- Keeps a way open for the elevator servo's lead through a drone's tailplane while rigid foam is poured round it, and keeps the foam out of the servo bay.
- Distances from the tailplane's middle, along the span; the way lies 106 mm behind the leading edge, where the section is 17 mm deep.
- The servo's metal rib stands at 393, a plywood rib at 428. Both can be bored to suit and are glued to this part.
- Foam fills the panel from 430 to 708.
- The lead's plug, 7.8 across and glued into the end rib, reaches in to 699.
- The lead is 3 mm thick.
- No load but the foam's pressure as it rises. Every gram at the tail counts.
- 120 a year.

A hole drilled through 280 mm of finished foam would wander, so the way must be there before the pour. A thin tube left in place does it, and at the same time plugs the holes in the two ribs.

I take stock PVC tube, 8 mm across with a 0.5 mm wall. The 7 mm bore passes the 3 mm lead easily, and the outside nearly matches the plug, so the two meet end to end.

Sawn to about 311 mm, it starts at 388, about 4 mm beyond the inboard face of the servo's rib, so there is a proper edge to glue and the lead leaves beyond the metal. It ends 0.1 mm short of the plug. The foam is poured as a liquid and would run in through that slit, so a bead of epoxy goes round the joint before the panel is closed. No holes or other work are needed.

The part in FreeCAD (millimetres):

```python
"""Tail conduit, along z from its inboard end, which lies 388 mm from the tailplane's middle."""

import FreeCAD as App
import Part
from FreeCAD import Vector

BOND = 0.1
PLATE, THICK_PLATE = 2.28, 3.42  # aluminium sheet; the thick one holds an M3 thread
CONDUIT = (8, 0.5)
TAIL_PLUG = (8, 12)
ELEVATOR = (55, 5.8, 706, (106, 396, 686))
FLAP_START_Y = 4
BRACKET = 3
HINGE_PLAY = 0.3
MINI_SERVO = dict(case=(-6, 17, 12, -19, 5), flange=(-11, 22, 1.5), holes=[(-8.7, 0), (19.7, 0)], screw=2, arm=11)  # 23 x 12 case
TAIL_SOCKET_PROUD = 3
TAIL_HALF_SPAN = 714
ELEVATOR_HORN_Y = FLAP_START_Y + ELEVATOR[3][1] + BRACKET / 2 + HINGE_PLAY + THICK_PLATE
ELEVATOR_RIB_Y = ELEVATOR_HORN_Y - MINI_SERVO["arm"] - PLATE / 2
TAIL_JOINT_Y = TAIL_HALF_SPAN - TAIL_SOCKET_PROUD
TAIL_CONDUIT_Y = (ELEVATOR_RIB_Y - 5, TAIL_JOINT_Y - TAIL_PLUG[1] - BOND)
size = CONDUIT
length = TAIL_CONDUIT_Y[1] - TAIL_CONDUIT_Y[0]

piece = Part.makeCylinder(size[0] / 2, length)
piece = piece.cut(Part.makeCylinder(size[0] / 2 - size[1], length + 2, Vector(0, 0, -1)))

result = piece
Part.show(result)
```
